In a toy tank's turret drive this wheel turns the output pinion, yet must let it slip either way once the turret is forced, above 55 and at 150 mN·m at most. Heights count from the 5.2 mm collar of its fixed 3 mm pin: a 12-tooth acetal pinion (module 0.5, shift +0.3) drives it from 14.25 mm away, up to 2.3 mm high, its 3.9 mm hub going on upward and its own wheel ending at −0.7 mm; the case wall stands at 12.3 mm radius and the cover's boss at 10.3 mm. The acetal output pinion rides on this wheel from 3.9 to 10.1 mm with a bore tapering from 4.90 to 4.77 mm, and hangs four sprung lobes into it at 1.1 to 2.3 mm, tips at 6.25 mm radius when free, nose radius 0.35 mm, 4 to 5 N/mm each; 100,000 a year, greased.

The lobes need something to climb, so the wheel is a cup, 3 mm deep, with 24 notches inside. Twenty-four divides by four, so all lobes seat together. The flanks stand at 55° both ways. Notch meets notch in a crest rounded 0.2 mm, which leaves a lobe no land to stop on.

Seated, each finger stays bent 0.2 mm; over a crest it is bent 0.8 mm. Where it lets go, at 0.6 mm, four fingers of 2.7 N on a local slope of about 50° give 4 × 2.7 × tan 50° × 5.7 = 73 mN·m before friction.

Outside are 45 teeth, shifted by −0.3 to suit the pinion, under a 0.7 mm shroud that passes the driver's hub by 0.4 mm. From the cup's floor a sleeve rises to 10.1 mm. It carries the output pinion and gives the wheel 10 mm of bore against rocking.

PA6 runs against acetal at teeth, sleeve and notches. Moulding makes it all in one piece, gated from below under the cup's wall.

The model, in FreeCAD:

```python
"""Clutch wheel. Here z = 0 is the shroud's top, 3.8 mm above the pin's collar; the wheel is drawn 0.1 mm clear of the collar."""

import math
import FreeCAD as App
import Part
from FreeCAD import Vector


def polar(radius, angle):
    return Vector(radius * math.cos(math.radians(angle)), radius * math.sin(math.radians(angle)), 0)


MODULE = 0.5
PRESSURE_ANGLE = 20
THINNING = 0.05  # off each tooth: 0.1 of backlash in a mesh
SHIFT = 0.3  # plus on the driving pinion, minus on this wheel
CLUTCH_TEETH = 45
HALF = 8  # height of each half of the case, which meet at z = 0
PLATE = 1.2
INSIDE = HALF - PLATE
DRAFT, FINE_DRAFT = 1, 0.6
BORE_LEAD_IN = 0.2
OUTPUT_PIN_D = 3
RUN = 0.2
GAP = 0.8  # between wheels that pass over each other: 0.3 of end float, about 0.4 of rocking on the pins, and the rest for the moulds
FACE = 1.8
LOW = -INSIDE + 0.5
THIRD_WHEEL_Z = (LOW, LOW + FACE)
SECOND_WHEEL_Z = (THIRD_WHEEL_Z[1] + GAP, THIRD_WHEEL_Z[1] + GAP + FACE)
SHROUD_D, SHROUD_T = 23.8, 0.7
CLUTCH_TEETH_Z = (SECOND_WHEEL_Z[0], -SHROUD_T)
SLEEVE_D = 4.7
SLEEVE_ROOT_R = 0.6
WEB, RIM = 1.2, 1.2
RECESS_R = 0.3  # in the corners of recesses and pockets
OUTPUT_TOP = 6.3
GATE_D, WELL_D, WELL_DEPTH, PIP_H = 0.6, 1.5, 0.3, 0.2
CLUTCH_GATES = (6.4, 3, 0, CLUTCH_TEETH_Z[0], -1)
CUP_DEPTH, CUP_MOUTH_R = 3, 6.4
NOTCHES = 24
RAMP = 55  # the flanks of the notches: they let go either way, greased or dry
CREST_R = 0.2
LOBE_TIP = 6.25
LOBE_R = 0.35
PRELOAD = 0.2  # seated, each finger is bent this far


def rounded(points, eased, radius):
    """A face with straight sides between the points; the corners whose indices are in eased are rounded."""
    corners = []
    for k, corner in enumerate(points):
        if k in eased:
            back = (points[k - 1] - corner).normalize()
            onward = (points[(k + 1) % len(points)] - corner).normalize()
            half = back.getAngle(onward) / 2
            trim = radius / math.tan(half)
            middle = corner + (back + onward).normalize() * (radius / math.sin(half) - radius)
            corners.append((corner + back * trim, middle, corner + onward * trim))
        else:
            corners.append((corner, None, corner))
    edges = []
    for k, (first, middle, last) in enumerate(corners):
        edges.append(Part.LineSegment(corners[k - 1][2], first).toShape())
        if middle is not None:
            edges.append(Part.Arc(first, middle, last).toShape())
    return Part.Face(Part.Wire(edges))


def turned(profile, eased=(), radius=0.0):
    """A solid of revolution about the z axis, from (radius, height) corners; the eased ones are rounded."""
    section = rounded([Vector(r, 0, z) for r, z in profile], eased, radius)
    return section.revolve(Vector(0, 0, 0), Vector(0, 0, 1), 360)


def taper(length, angle=DRAFT):
    return abs(length) * math.tan(math.radians(angle))


def pillar(d, start, end, angle=DRAFT):
    """A round boss or core pin, d across at height start and narrowing toward end."""
    return Part.makeCone(d / 2, d / 2 - taper(end - start, angle), abs(end - start), Vector(0, 0, start), Vector(0, 0, end - start))


def ring(inner, outer, start, end):
    """A ring-shaped recess that narrows from its mouth at start to a floor with rounded corners."""
    lean = taper(end - start)
    return turned([(inner, start), (outer, start), (outer - lean, end), (inner + lean, end)], eased=(2, 3), radius=RECESS_R)


def root_radius(teeth, shift=0.0, module=MODULE):
    return module * (teeth / 2 - 1.25 + shift)


def gear_outline(teeth, shift=0.0, module=MODULE, thinning=THINNING):
    """Involute teeth with full round roots; one tooth points along +x."""
    angle = math.radians(PRESSURE_ANGLE)
    pitch = module * teeth / 2
    base, tip = pitch * math.cos(angle), pitch + module * (1 + shift)
    foot = max(base, pitch + module * (shift - 0.9))
    thickness = module * (math.pi / 2 + 2 * shift * math.tan(angle)) - thinning

    def flank(radius, side, middle):
        roll = math.acos(base / radius)
        half = thickness / (2 * pitch) + math.tan(angle) - angle - math.tan(roll) + roll
        return polar(radius, middle + side * math.degrees(half))

    step, radii = 360 / teeth, (foot, (foot + tip) / 2, tip)
    edges = []
    for k in range(teeth):
        middle = k * step
        edges.append(Part.Arc(*[flank(r, -1, middle) for r in radii]).toShape())
        edges.append(Part.LineSegment(flank(tip, -1, middle), flank(tip, 1, middle)).toShape())
        edges.append(Part.Arc(*[flank(r, 1, middle) for r in reversed(radii)]).toShape())
        edges.append(Part.Arc(flank(foot, 1, middle), polar(root_radius(teeth, shift, module), middle + step / 2), flank(foot, -1, middle + step)).toShape())
    return Part.Face(Part.Wire(edges))


def toothed(heights, teeth, shift=0.0, module=MODULE, thinning=THINNING):
    wheel = gear_outline(teeth, shift, module, thinning).extrude(Vector(0, 0, heights[1] - heights[0]))
    return wheel.translated(Vector(0, 0, heights[0]))


def running_bore(d, foot, top):
    """A gear's bore; the lead-in at its foot finds the pin."""
    r = (d + RUN) / 2
    return turned([(0, foot), (r + BORE_LEAD_IN, foot), (r, foot + BORE_LEAD_IN), (r, top), (0, top)])


def gate_places(gates):
    radius, count, first = gates[:3]
    return [polar(radius, first + k * 360 / count) for k in range(count)]


def gate_wells(gates):
    """The wells of a gear's pin gates, each round the pip that its gate leaves."""
    face, way = gates[3:]
    floor, pip = face - way * WELL_DEPTH, face - way * (WELL_DEPTH - PIP_H)
    profile = [(0, face), (WELL_D / 2, face), (WELL_D / 2 - WELL_DEPTH / 2, floor), (GATE_D / 2 + PIP_H / 2, floor), (GATE_D / 2, pip), (0, pip)]
    return [turned(profile).translated(at) for at in gate_places(gates)]


def serration():
    """The plan of the cup: notches all round, one of them on +x, in which the lobes sit with their preload."""
    ramp, half = math.radians(RAMP), 180 / NOTCHES
    apex = LOBE_TIP - PRELOAD + LOBE_R * (1 / math.cos(ramp) - 1)
    crest = apex * math.cos(ramp) / math.cos(ramp - math.radians(half))
    points = [polar(crest if k % 2 else apex, k * half) for k in range(2 * NOTCHES)]
    return rounded(points, range(2 * NOTCHES), CREST_R)


foot = CLUTCH_TEETH_Z[0]
wheel = toothed(CLUTCH_TEETH_Z, CLUTCH_TEETH, -SHIFT)
wheel = wheel.fuse(pillar(SHROUD_D, -SHROUD_T, 0)).removeSplitter()
wheel = wheel.cut(ring(LOBE_TIP + RIM, root_radius(CLUTCH_TEETH, -SHIFT) - RIM, foot, -WEB))

# the serrated cup with its lead-in, and the sleeve
wheel = wheel.cut(serration().extrude(Vector(0, 0, -CUP_DEPTH)))
wheel = wheel.cut(pillar(2 * CUP_MOUTH_R, 0, -CUP_DEPTH / 2, 45))
sleeve = pillar(SLEEVE_D + 2 * taper(CUP_DEPTH, FINE_DRAFT), -CUP_DEPTH, OUTPUT_TOP, FINE_DRAFT)
wheel = wheel.fuse(sleeve).removeSplitter()
rim = [e for e in wheel.Edges if e.CenterOfMass.z > OUTPUT_TOP - 0.01]
wheel = wheel.makeChamfer(BORE_LEAD_IN, rim)
root = [e for e in wheel.Edges
        if isinstance(e.Curve, Part.Circle)
        and abs(e.CenterOfMass.z + CUP_DEPTH) < 0.01
        and e.Curve.Radius > SLEEVE_D / 2]
wheel = wheel.makeFillet(SLEEVE_ROOT_R, root)
wheel = wheel.cut(running_bore(OUTPUT_PIN_D, foot, OUTPUT_TOP))
for well in gate_wells(CLUTCH_GATES):
    wheel = wheel.cut(well)

result = wheel.removeSplitter()
Part.show(result)
```
